The rear wheels of a rubber track sit on a slider that tensions the track. This part guides the slider and holds it when clamped. Datum: the wheel axle in its nominal place, with x along the slide, rising forward at 30 degrees.

- Slider: 45 mm wide, 28 mm high, centred on the axis, from x = -18 to 173, upper edges chamfered 2.5 mm. It moves 22 mm out and 8 mm in.
- Two M8 bolts in its top, at x = 113 and 163, must clamp it anywhere in that travel.
- An end plate with the tension screw joins it at x = 182.
- A bracket pad, 64 mm long and centred at x = 111, meets the side toward the hull, 25 mm from the slider's middle.
- A buffer pad, 30 x 40 mm, sits underneath at x = 164, its top 19 mm below the axis.
- Loads at the axle: 3.8 kN along the slide, 1.9 kN across it.
- The wheels leave 70 mm between them. Mud and water.
- 400 a year.

A sliding fit round a 45 x 28 mm bar is nearly what rolled box section offers. I take 50 x 35 x 2 mm in S355, which leaves 46 x 31 mm inside: half a millimetre at each side of the slider, and 3 mm beneath it. The bolts draw the slider up against the roof, so the gap falls at the floor, and there I put the tube's weld seam. Nothing inside needs machining. But rolled tube may come 0.5 mm narrow with walls 0.2 mm thicker, which leaves only 45.1 mm, and its sides may be hollow besides. So each sawn piece must pass a gauge 45.3 mm wide, which leaves room for paint, and take it again once the pads and end plate are welded on, since the heat can draw the thin sides in; tight ones are set aside.

It is sawn to 117 mm, from x = 65 to 182. Two slots are milled through the roof only, 8.5 mm wide and 38 mm long: the 30 mm of travel plus the bolt. They leave a 12 mm bridge between them and 7 mm before the end plate. At 50 mm wide the box stands 10 mm clear of the wheels on each side. Tumbling takes the burrs off before welding. The thin roof also takes the bolts' pull when the wheels are pushed up, which is to be tested.

The part in build123d (millimetres):

```python
"""Idler box. x runs along the slide from the axle's nominal place, z up from the box's middle, which lies 1.5 below the slider's axis."""

from build123d import *

TENSION_OUT, TENSION_IN = 22, 8  # out as the track stretches with age, in to take it off
BOX_W, BOX_H, BOX_WALL, BOX_R, BOX_X = 50, 35, 2, 4, (65, 182)  # EN 10219, with its seam in the floor
CLAMP_BOLTS = (113, 163)
CLAMP_SLOT = 8.5
CLAMP_SLOTS = [(x - TENSION_OUT + (CLAMP_SLOT - 8) / 2, x + TENSION_IN - (CLAMP_SLOT - 8) / 2) for x in CLAMP_BOLTS]
CUT = Mode.SUBTRACT

with BuildPart() as part:
    with BuildSketch(Plane.YZ.offset(BOX_X[0])):
        RectangleRounded(BOX_W, BOX_H, BOX_R)
        RectangleRounded(BOX_W - 2 * BOX_WALL, BOX_H - 2 * BOX_WALL, BOX_R - BOX_WALL, mode=CUT)
    extrude(amount=BOX_X[1] - BOX_X[0])
    with BuildSketch():
        for start, end in CLAMP_SLOTS:
            SlotCenterPoint(((start + end) / 2, 0), (end, 0), CLAMP_SLOT)
    extrude(amount=BOX_H, mode=CUT)

result = part.part
```
